The lowest part of a moored buoy's float holds the ballast and the two mooring points. Datum: centre of the sole, z up.

- Joins the upper float at z = 430, where that is about 540 mm across with a 9.5 mm polyethylene wall. The joint must be watertight for good.
- Two mooring eyes on one diameter, at x = ±195, z = 65, each a 62 mm hole for a welded-in sleeve.
- Each eye enters a shackle with a 60 mm jaw; bush rims add 2 mm a side. The shackle reaches 205 mm from the eye's axis and must swing outward up to the horizontal.
- Inside each eye lie two steel plates, 31.4 mm over both and 88 mm round. They carry most of the pull: 3.3 kN afloat, and up to 6.2 kN when the buoy is lifted tilted and one bridle leg hangs slack.
- Poured concrete fills it and continues into the upper float, about 260 kg in all.
- Permanent immersion in sea water.
- 60 a year. The maker is a rotational moulder.

The upper float is polyethylene and the joint must never leak, so the keel is HDPE too and is welded on. It is rotationally moulded as a closed body with a 9.5 mm wall; its lid is then cut off at 430 mm and the eyes are drilled.

A plain round keel would leave no room for the shackles. Two scoops on each side cut it back to a 54 mm fin at each eye. With the bush rims that makes 58 mm, 1 mm clear of the jaw on each side. The hollow fin has 54 − 19 = 35 mm inside, enough for the 31.4 mm of steel plates. The scoops rise to 300 mm, above the 65 + 205 = 270 mm that no part of a shackle can pass.

The sole is 500 mm across and has a 20 mm edge radius. The scoops' edges are rounded to 15 mm or more, so that powder coats them evenly.

The part in CadQuery (millimetres):

```python
"""Keel."""

import cadquery as cq

HULL_R = 875
HULL_WALL = 9.5
CHINE_Z = 680
KEEL_R, KEEL_TOP_R, KEEL_TOP_Z, KEEL_BLEND, SOLE_EDGE = 250, 268, 475, 110, 20
SCOOP_R, SCOOP_X, SCOOP_H, SCOOP_CROWN, SCOOP_BLEND = 330, 430, 300, 120, 18
EDGE = 15  # least outside radius of the large mouldings
LUG_T = 54
MOOR_EYE = (195, 65)
SEAM_Z = 430  # the shop moulds no box over 0.87 m3, so the one-piece float is a keel and four quarters, welded flush
EYE_HOLE = 62


def offset_corners(points, distance):
    """Each corner of an open polyline moved to its left."""
    corners = [cq.Vector(*point) for point in points]
    ways = [(b - a).normalized() for a, b in zip(corners, corners[1:])]
    moved = []
    for here, before, after in zip(corners, ways[:1] + ways, ways + ways[-1:]):
        first, second = cq.Vector(-before.y, before.x), cq.Vector(-after.y, after.x)
        moved.append((here + (first + second) * (distance / (1 + first.dot(second)))).toTuple()[:2])
    return moved


HULL_SIDE = [(0, 0), (KEEL_R, 0), (KEEL_TOP_R, KEEL_TOP_Z), (HULL_R, CHINE_Z)]


def hull_body(inset):
    side = offset_corners(HULL_SIDE, inset)
    section = (
        cq.Sketch()
        .polygon([*side, (0, side[-1][1]), side[0]])
        .vertices(cq.selectors.NearestToPointSelector((*side[1], 0)))
        .fillet(SOLE_EDGE - inset)
        .reset()
        .vertices(cq.selectors.NearestToPointSelector((*side[2], 0)))
        .fillet(KEEL_BLEND + inset)
        .reset()
    )
    return cq.Workplane("YZ").placeSketch(section).revolve(360, (0, 0, 0), (0, 1, 0))


def keel_body(inset):
    """The keel; two scoops leave a fin for each mooring eye."""
    body = hull_body(inset)
    crown = SCOOP_CROWN + inset
    scoop = (
        cq.Workplane("XZ", origin=(SCOOP_X, 0, 0))
        .moveTo(0, -100)
        .hLineTo(SCOOP_R + inset)
        .vLineTo(SCOOP_H + inset - crown)
        .tangentArcPoint((-crown, crown))
        .hLineTo(0)
        .close()
        .revolve(360, (0, 0, 0), (0, 1, 0))
        .intersect(
            cq.Workplane(origin=(0, LUG_T / 2 - inset, -200)).box(HULL_R, HULL_R, HULL_R, centered=False)
        )
        .faces("<Y")
        .edges("not <Z")
        .fillet(SCOOP_BLEND + inset)
    )
    scoops = scoop.mirror("XZ", union=True).mirror("YZ", union=True)

    # the rims of the scoops lie on the skins of both the body and the scoops
    skins = [cq.Compound.makeCompound(part.faces().vals()) for part in (body, scoops)]

    def on_rim(edge):
        middle = cq.Vertex.makeVertex(*edge.positionAt(0.5).toTuple())
        return all(middle.distance(skin) < 0.01 for skin in skins)

    return body.cut(scoops).edges().filter(on_rim).fillet(EDGE - inset)


above_seam = cq.Workplane(origin=(0, 0, SEAM_Z)).circle(2 * HULL_R).extrude(HULL_R)

eye_holes = (
    cq.Workplane("XZ", origin=(0, 0, MOOR_EYE[1]))
    .pushPoints([(-MOOR_EYE[0], 0), (MOOR_EYE[0], 0)])
    .circle(EYE_HOLE / 2)
    .extrude(LUG_T / 2 + 1, both=True)
)

result = keel_body(0).cut(keel_body(HULL_WALL)).cut(above_seam).cut(eye_holes)
```
